Grip for a small toy robot's driven wheels, on smooth floors and short carpet, comes from this part. It goes by hand over a plastic rim 16.4 mm across and 6.2 mm wide, with a ridge 0.3 mm high and about 1.5 mm wide round its middle, and it must bring the wheel to 20 mm, inside an opening of 21 × 7 mm. Each wheel carries up to 22 N when a child leans on the toy, and passes up to 40 mN m before a clutch slips; no glue is wanted, and 200,000 are needed a year.

To stay on without glue, the tyre has to be smaller than its rim. It is 16.0 mm inside, stretched by 2.5% over 16.4 mm, and the rim's ridge presses into it against sideways creep. The clutch limits the pull there to 40 / 8.2 = 4.9 N.

The tyre is moulded smaller outside than the wheel, too. TPE keeps its volume, so a tyre of 20 mm would grow on the rim to 2 × √(10² − 8² + 8.2²) = 20.3 mm, and the ridge pushes it out by about 0.1 mm more: the wheel would be 0.4 mm too large. At 19.6 mm outside, the tyre grows to 2 × √(9.8² − 8² + 8.2²) = 19.9 mm, and the ridge brings the fitted wheel to 20 mm.

TPE grips smooth floors and is injection moulded like any plastic.

The tyre is as wide as the rim, 6.2 mm, which leaves 0.4 mm on each side of the opening. Its outer corners have a 0.6 mm radius.

A shallow groove, 1 mm wide and 0.2 mm deep, runs round the tread. The mould parts at its bottom, so any flash stays off the floor and the wheel runs evenly.

The model, in OpenSCAD:

```openscad
// Tyre. Stretched over the hub, with a groove round its tread.

$fn = 96;

WHEEL_R = 10;
WHEEL_W = 6.2;
TYRE_T = 1.8;

eps = 0.01;

// as moulded; on the hub the outside grows to WHEEL_R
w = WHEEL_W / 2;
inside = WHEEL_R - TYRE_T - 0.2;
outside = WHEEL_R - 0.2;

module section() {
    difference() {
        hull()
            for (side = [-1, 1]) {
                translate([inside + 0.2, side * (w - 0.2)]) circle(0.2);
                translate([outside - 0.6, side * (w - 0.6)]) circle(0.6);
            }
        // groove round the tread
        polygon([
            [outside - 0.2, 0],
            [outside, -0.5],
            [outside + eps, -0.5],
            [outside + eps, 0.5],
            [outside, 0.5]
        ]);
    }
}

rotate_extrude() section();
```
